A cylinder moves the wrist of our robot arm through a pair of swinging levers. Design the lever. Both are the same, so 24 are needed a year.

Datum: the lever's pivot; x toward its far pin, y on the side away from the wrist joint.

- Pivot: both levers are fixed on one turned hub, 42 mm in diameter there.
- Far pin: 20 mm, at x = 230. The cylinder's eye and two links meet on it, and the pin must not turn in the lever.
- Across the arm, the cylinder's eye ends 15 mm from the mid-plane and the link begins at 24 mm. The lever runs between them.
- At the lowest end of its swing, with the cylinder fully out, the wrist's 25 mm pin lies at (84.1, -19.4), right across the lever's plane.

At full oil pressure each lever is pushed along its length with 32 kN, or pulled with 31 kN.

A straight bar would hit the wrist's pin, so the lever arches over it. Its lower edge rises to y = -5 at x = 83, which leaves almost 2 mm to the pin.

The arch costs strength, because the force now passes 15 mm off the middle of the section. The plate is 8 mm thick, which leaves 0.5 mm to each neighbour, and 40 mm deep at the arch. There 32 kN gives 100 MPa of pressure and 32 kN × 15 mm / 2,133 mm³ = 225 MPa of bending. S355 would be almost at its yield point with 325 MPa. Wear steel of 450 HB yields at over 1,000 MPa, and laser cutting makes the curved outline at no extra cost.

The far eye is 40 mm across and bored 20 mm. The pin is pressed into one lever of the pair, which keeps it from turning in either. The other end has a 42.2 mm hole for welding to the hub.

CAD program (OpenSCAD, mm):

```openscad
// Rocker.

$fn = 180;
eps = 0.01;

FIT_UP = 0.2;  // play of what is welded in

LINK_PIN = 20;
ELBOW_WIDTH = 30;
ROCKER_L = 230;
LUG_T = 8;
LUG_FROM = ELBOW_WIDTH / 2 + 0.5;
ROCKER_HUB = 42;

function polar(radius, angle, about = [0, 0]) =
    about + radius * [cos(angle), sin(angle)];

function full_turn(angle) = angle - 360 * floor(angle / 360);

// An outline drawn taut, counterclockwise, round circles [x, y, radius]; a negative radius is hollow.
function wrapped(rounds) =
    let (
        n = len(rounds),
        sides = [
            for (i = [0 : n - 1])
                let (a = rounds[i], b = rounds[(i + 1) % n], d = [b.x - a.x, b.y - a.y])
                atan2(d.y, d.x) - acos((a.z - b.z) / norm(d))
        ]
    )
    [
        for (i = [0 : n - 1])
            let (
                c = rounds[i],
                from = sides[(i + n - 1) % n],
                to = sides[i],
                sweep = c.z < 0 ? -full_turn(from - to) : full_turn(to - from),
                steps = max(1, ceil($fn * abs(sweep) / 360))
            )
            for (k = [0 : steps])
                polar(c.z, from + sweep * k / steps, [c.x, c.y])
    ];

// A bore down from its mouth at the top, with a lead-in.
module bore(d, top, depth, lead = 0.5) {
    translate([0, 0, top - depth - eps])
        cylinder(d = d, h = depth + 2 * eps);
    translate([0, 0, top - lead])
        cylinder(r1 = d / 2, r2 = d / 2 + lead + eps, h = lead + eps);
}

// A plate with bores [diameter, x, y] for pins that come from above.
module eye_plate(outline, start, thick, eyes) {
    difference() {
        translate([0, 0, start])
            linear_extrude(thick)
                polygon(outline);
        for (eye = eyes)
            translate([eye[1], eye[2], 0])
                bore(eye[0], start + thick, thick);
    }
}

// arched over the wrist's pin
difference() {
    eye_plate(
        wrapped([[0, 0, 29], [83, -45, -40], [ROCKER_L, 0, 20], [83, -25, 60]]),
        LUG_FROM, LUG_T, [[LINK_PIN, ROCKER_L, 0]]
    );
    translate([0, 0, LUG_FROM - 1])
        cylinder(d = ROCKER_HUB + FIT_UP, h = LUG_T + 2);
}
```
